Two short supports carry the front of a 1300 kg machine on its levelling feet. Each one fills the 50 mm between the underside of a 60 mm square base rail and a 60 mm square foot plate, both on the same vertical axis.

An M16 levelling screw comes up through the middle of the foot plate and can stand 40 mm above it. Nothing may touch its end. For the worst case, assume that the castors have been backed off and the two supports carry the whole machine. The floor is dry but dirty, and the joints must not trap dirt. Yearly need: 40.

The screw needs free space on the axis, so a solid block would have to be bored. A piece of 60 mm square tube is already hollow and matches the outline of both neighbours. I use S235 with a 6 mm wall, sawn square to 50 mm, welded all round to rail and plate, and coated with the frame.

The inside is 48 mm wide, so the 16 mm screw has 16 mm of room on each side. Its end stays 10 mm below the rail.

Half of the machine is 6.4 kN. On a wall section of about 1300 mm² that is 5 MPa, and a tube this short cannot buckle. It has no holes or other features.

The model, in OpenSCAD:

```openscad
// Leg.

$fn = 96;

eps = 0.01;

tube = 60;
tube_wall = 6;
leg_l = 50;

module rounded_square(size, r) {
    offset(r = r)
        square(size - 2 * r, center = true);
}

linear_extrude(height = leg_l)
    difference() {
        rounded_square(tube, tube_wall + 1);
        rounded_square(tube - 2 * tube_wall, 1);
    }
```
